The bridge of a dispensing machine needs its crosspiece, which guides and drives the head. Datum: middle of the span; depths are from the front of the posts.

- Two posts, 100 mm deep, stand 460 mm apart. M4 screws come through them at depths 15, 44 and 94, 45.5 mm above and below the centre.
- Two 12 mm rails, 425 long and 55 apart, centred at x = 14.5, seat at depth 26. They have M3 holes at 25 pitch.
- A 15 mm belt runs between them. Its motor (56.4 mm square, 56 long, on a 6 mm mount) is behind the rails at x = 200, and its idler at x = -211.
- A drag chain ends on top at x = -156, depth 82, and a home switch stands there at x = -132, depth 56. Cables run inside and come out on top at x = -213, depth 81.
- A 1.5 mm cover closes the back, flush with the posts. Its eight M3 screws are at x = ±65 and ±195, 45.5 mm above and below the centre.
- Load: 90 N down and a moment of 8 N m from the head, whose nozzle is 140 mm ahead of the rails. Nozzle droop: 0.1 mm at most.
- 300 a year.

Rails in front and a motor behind suggest an H-shaped section: a 10 mm web with a wall above and below. I extrude it in 6063 and mill the rail seats and drive holes in one set-up, so that rails, motor and idler agree.

The section is 98 mm high. Its 3.5 mm walls run 90.5 mm deep, which hides the 56 mm motor behind the web. The belt lies in a 27 mm trough. The seats are 1 mm deep and 13 mm wide; one rail lies against its shoulder and the other floats.

The head's moment is the case that counts. The walls resist it as a couple of 8,000 / 94.5 = 85 N, each bending in its own depth. That turns the beam about 0.00024 rad, or 0.03 mm at the nozzle.

Bosses on the walls meet the six screws at each end, with M4 threads 12 mm deep. The open back gives access to motor and cables.

The part in build123d (millimetres):

```python
"""Beam. The origin is midway along the rails, 14.5 right of the span's middle, at half height and on the rail seats (depth 26); x points right, y up and z forward."""

import math
from build123d import *

UP, DOWN, LEFT, RIGHT, FRONT, BACK = (0, 0, 1), (0, 0, -1), (-1, 0, 0), (1, 0, 0), (0, -1, 0), (0, 1, 0)
BOTH = (-1, 1)
G18, G14 = 9.728, 13.157  # ISO 228 G1/8 and G1/4
PITCH = {3: 0.5, 4: 0.7, 5: 0.8, 6: 1, 12: 1, 16: 1, G18: 0.907, G14: 1.337}
CORE = {3: 2.5, 4: 3.3, 5: 4.2, 6: 5, 12: 11, 16: 15, G18: 8.8, G14: 11.8}
THIN = 1.5
FOOT_H = 15
BASE_W = 460
BASE_H = 120
BASE_TOP = FOOT_H + BASE_H
DECK_TOP = BASE_TOP - 3
RAIL_Y, WEB_TOP, WEB_BACK, TROUGH_W, TROUGH = 27.5, 1, -9, 27, -6
SEAT_PLAY, SEAT_RUN_OUT = 1, 8
TRAVEL = 300
RAIL_L = 385
RAIL_W = 12
RAIL_PITCH = 25
BLOCK_GAP = 40
BLOCK_HOLES = (15, 20)
CARRIAGE_L = 76
X_TRAVEL, X_RAIL_L = 340, 425  # longer than the table, since the nozzle stands beside the slide
Z_TRAVEL = 100
Z_RAIL_L = 205
Z_RAIL_W = 15
Z_RAIL_PITCH = 40
Z_BLOCK_GAP = 43
Z_BLOCK_HOLES = (20, 25)
Z_CARRIAGE_L = 96
BELT_PITCH = 3
PULLEY_TEETH = 20
PULLEY_HOLE = 24
PITCH_R = PULLEY_TEETH * BELT_PITCH / (2 * math.pi)
BELT_L, X_BELT_L, Z_BELT_L, MOTOR_X, X_MOTOR_X, Z_MOTOR_X = 861, 882, 522, 195, 185.5, 115.5
MOUNT_SCREWS = (36, 65)
IDLER_SCREWS = [(-9.5, j * 17.5) for j in BOTH]
IDLER_ADJUST = 4
BUFFER_H = 10
BUFFER_Y = -26
BUFFER_Z = 14.5
OVERRUN = 3
IDLER_BUFFER_Y = -21
STOP_L = 11
STOP_SCREWS = 15
SENSOR_BEYOND = 26
SENSOR_SCREWS = [(9, -4), (9, 4)]
SENSOR_HOLE = 12.5
Y_MID, TABLE_Y = 262, 221
Y_SEAT = DECK_TOP - WEB_BACK
TABLE = 300
POST_D = 100
POST_Y = 375
BEAM_H, BEAM_Z, BEAM_WALL, BEAM_SEAT, BEAM_LIP = 98, 443, 3.5, 26, 8  # seat and lip: behind the posts' front
BEAM_PORTS, BEAM_PORT_Y, BEAM_BOSS = (15, 44, 94), 45.5, (6.8, 9)
BEAM_BACK_SCREWS = (-195, -65, 65, 195)
BEAM_CABLE_X, BEAM_CABLE_Y, BEAM_CABLE_D = -213, 456, 14.5
HEAD_X, TOOL_OFFSET = -141, 47  # the nozzle stands so far left of the head's middle
HEAD_OFFSET, X_JAW = 12.5, -19  # head and belt jaw, from the middle of the X carriage
X_MID = TABLE / 2 + TOOL_OFFSET - HEAD_OFFSET - X_TRAVEL / 2  # the travel ends with the nozzle over the table's right edge
X_CARRIAGE_TOP = 31
X_BUFFER_Z = 19
X_SENSOR_Y, X_HOME_INSIDE = 431, 1  # the X home switch stands on the beam, and trips inside the travel
Z_MID = 443
Z_SLIDE_Z = 450
Z_SEAT_Y = POST_Y + BEAM_SEAT - X_CARRIAGE_TOP + WEB_BACK
LID_FLAG_X = (10, 30)
Z_BUFFER_Y = -38
BRAKE_SEAT_SCREWS = [(23, -23), (23, 23)]
CHAIN_X = -140
CHAIN_Y = 457
CHAIN_SCREWS = [(-16, -5), (-16, 5)]  # from the end pivots


def grid(a, b):
    """The four corners of an a x b pattern about the origin."""
    return [(i * a / 2, j * b / 2) for i in BOTH for j in BOTH]


def shifted(points, x, y=0):
    return [(a + x, b + y) for a, b in points]


def level(points, z):
    return [(x, y, z) for x, y in points]


def row(length, pitch):
    """A rail's holes."""
    count = int((length - 10) // pitch) + 1
    return [(k - (count - 1) / 2) * pitch for k in range(count)]


def facing(point, z, x=None):
    return Plane(point, x_dir=x, z_dir=z).location


class Slide:
    """The layout of one belt axis, in its own frame."""

    def __init__(self, name, plane, at, travel, motor, belt, carriage, home, rails, rail_holes, block_gap, block_holes, jaw=0):
        self.name, self.plane, self.frame, self.at, self.travel, self.motor, self.belt, self.home, self.rails = name, plane, plane.location, at, travel, motor, belt, home, rails
        self.moving = self.frame * Pos(at, 0, 0)
        self.jaw = at + jaw
        self.clamp = self.frame * Pos(self.jaw, 0, 0)
        self.span = (belt - PULLEY_TEETH * BELT_PITCH) / 2
        self.idler = motor - self.span
        self.stop, self.stop_z = (travel + carriage) / 2 + OVERRUN + BUFFER_H, BUFFER_Z
        self.idler_buffers = [math.copysign(IDLER_BUFFER_Y, y) for y in rails]
        self.stop_buffers = [math.copysign(BUFFER_Y, y) for y in rails]
        take_up = IDLER_ADJUST / 2 if home < 0 else 0  # at the idler's end the stop moves out as the belt is tightened
        self.sensor = home * (travel / 2 + SENSOR_BEYOND + take_up)
        self.phase = (self.jaw + BELT_PITCH / 2 - self.idler) % BELT_PITCH  # the belt's teeth lie in the jaw's grooves
        self.rotor = self.frame * Pos(motor, 0, 0) * Rot(0, 0, 90 - math.degrees((self.phase - self.span) % BELT_PITCH / PITCH_R))
        self.wheel = self.frame * Pos(self.idler, 0, 0) * Rot(0, 0, 90 - math.degrees(self.phase / PITCH_R))
        self.rail_screws = [(x, y) for y in rails for x in rail_holes]
        self.blocks = [(i * block_gap / 2, y) for y in rails for i in BOTH]
        self.block_screws = [p for x, y in self.blocks for p in shifted(grid(*block_holes), x, y)]
        self.mount_screws = shifted(grid(*MOUNT_SCREWS), motor)
        self.idler_screws = shifted(IDLER_SCREWS, self.idler)
        self.stop_screws = [(self.stop + STOP_L / 2, y + j * STOP_SCREWS / 2) for y in self.stop_buffers for j in BOTH]
        self.switch = facing((self.sensor, 0, TROUGH), UP, (home, 0, 0))


TWIN_RAILS = (-RAIL_Y, RAIL_Y)
Y = Slide("Y", Plane((0, Y_MID, Y_SEAT), BACK, UP), TABLE_Y - Y_MID, TRAVEL, MOTOR_X, BELT_L, CARRIAGE_L, -1, TWIN_RAILS, row(RAIL_L, RAIL_PITCH), BLOCK_GAP, BLOCK_HOLES)
X = Slide("X", Plane((X_MID, POST_Y + BEAM_SEAT, BEAM_Z), RIGHT, FRONT), HEAD_X - HEAD_OFFSET - X_MID, X_TRAVEL, X_MOTOR_X, X_BELT_L, CARRIAGE_L, -1, TWIN_RAILS,
          row(X_RAIL_L, RAIL_PITCH), BLOCK_GAP, BLOCK_HOLES, X_JAW)
X.stop, X.stop_z, X.stop_screws = BASE_W / 2 - X_MID, X_BUFFER_Z, []  # the right post is the stop
X.sensor = X_HOME_INSIDE - X_TRAVEL / 2 + HEAD_OFFSET + LID_FLAG_X[0]
X.switch = facing((X.sensor, BEAM_H / 2, POST_Y + BEAM_SEAT - X_SENSOR_Y), BACK, LEFT)
Z = Slide("Z", Plane((HEAD_X, Z_SEAT_Y, Z_MID), UP, FRONT), Z_SLIDE_Z - Z_MID, Z_TRAVEL, Z_MOTOR_X, Z_BELT_L, Z_CARRIAGE_L, 1, (-RAIL_Y,), row(Z_RAIL_L, Z_RAIL_PITCH), Z_BLOCK_GAP, Z_BLOCK_HOLES)
Z.stop_buffers, Z.stop_screws = [Z_BUFFER_Y], shifted(BRAKE_SEAT_SCREWS, Z.motor)


def drill(points, side, d, depth):
    """Holes that start at the points, on a face that looks toward side."""
    with Locations(*[facing(p, side) for p in points]):
        Cylinder(d / 2, depth, align=(Align.CENTER, Align.CENTER, Align.MAX), mode=Mode.SUBTRACT)


def tap(points, side, thread, depth, blind=False):
    drill(points, side, thread, depth)
    if blind:
        drill(points, side, CORE[thread], depth + 3 * PITCH[thread])


def patch(x0, x1, y0, y1, mode=Mode.ADD):
    with Locations(((x0 + x1) / 2, (y0 + y1) / 2)):
        Rectangle(abs(x1 - x0), abs(y1 - y0), mode=mode)


def patches(x0, x1, y0, y1, mode=Mode.ADD):
    """A rectangle and its mirror image."""
    for i in BOTH:
        patch(i * x0, i * x1, y0, y1, mode)


def draw_along_x(section, x0, x1):
    extrude(Plane.YZ.offset(x0) * section, amount=x1 - x0, dir=RIGHT)


def web(width):
    """The floor of an axis profile, with the belt's trough."""
    patch(-width / 2, width / 2, WEB_BACK, WEB_TOP)
    patch(-TROUGH_W / 2, TROUGH_W / 2, TROUGH, WEB_TOP, Mode.SUBTRACT)


def rail_seats(axis):
    """The first rail lies against its seat's outer shoulder; a second floats."""
    length, width = {Y: (RAIL_L, RAIL_W), X: (X_RAIL_L, RAIL_W), Z: (Z_RAIL_L, Z_RAIL_W)}[axis]
    with BuildSketch() as seats, Locations(*[(0, y + SEAT_PLAY / 2 * (y < 0)) for y in axis.rails]):
        RectangleRounded(length + 2 * SEAT_RUN_OUT, width + SEAT_PLAY, 5.5)
    return seats.sketch


def machine_web(axis, switch_wall=TROUGH - WEB_BACK):
    """Rail seats, and the holes of drive and home switch."""
    extrude(rail_seats(axis), amount=WEB_TOP, mode=Mode.SUBTRACT)
    tap(level(axis.rail_screws, 0), UP, 3, -WEB_BACK)
    tap(level(axis.mount_screws + axis.idler_screws + axis.stop_screws, WEB_TOP), UP, 4, WEB_TOP - WEB_BACK)
    seat = Plane(axis.switch)
    tap([seat.from_local_coords(p) for p in SENSOR_SCREWS], seat.z_dir, 3, switch_wall)
    drill([seat.origin], seat.z_dir, SENSOR_HOLE, switch_wall)
    drill([(axis.motor, 0, TROUGH)], UP, PULLEY_HOLE, TROUGH - WEB_BACK)


def beam_section():
    with BuildSketch() as section:
        web(BEAM_H)
        patches(BEAM_H / 2 - BEAM_WALL, BEAM_H / 2, BEAM_SEAT - POST_D + THIN, BEAM_SEAT - BEAM_LIP)
        for y in BEAM_PORTS:
            patches(BEAM_H / 2 - BEAM_BOSS[0], BEAM_H / 2, BEAM_SEAT - y - BEAM_BOSS[1] / 2, BEAM_SEAT - y + BEAM_BOSS[1] / 2)
    return section.sketch


chain = POST_Y + BEAM_SEAT - CHAIN_Y
with BuildPart() as beam:
    draw_along_x(beam_section(), -BASE_W / 2 - X_MID, BASE_W / 2 - X_MID)
    machine_web(X, BEAM_WALL)
    for i in BOTH:
        tap([(i * BASE_W / 2 - X_MID, j * BEAM_PORT_Y, BEAM_SEAT - y) for y in BEAM_PORTS for j in BOTH], (i, 0, 0), 4, 12, blind=True)
    tap([(x - X_MID, j * BEAM_PORT_Y, BEAM_SEAT - POST_D + THIN) for x in BEAM_BACK_SCREWS for j in BOTH], DOWN, 3, 5.5, blind=True)
    tap([(CHAIN_X + x - X_MID, BEAM_H / 2, chain + z) for x, z in CHAIN_SCREWS], BACK, 3, BEAM_WALL)
    drill([(BEAM_CABLE_X - X_MID, BEAM_H / 2, POST_Y + BEAM_SEAT - BEAM_CABLE_Y)], BACK, BEAM_CABLE_D, BEAM_WALL)

result = beam.part
```
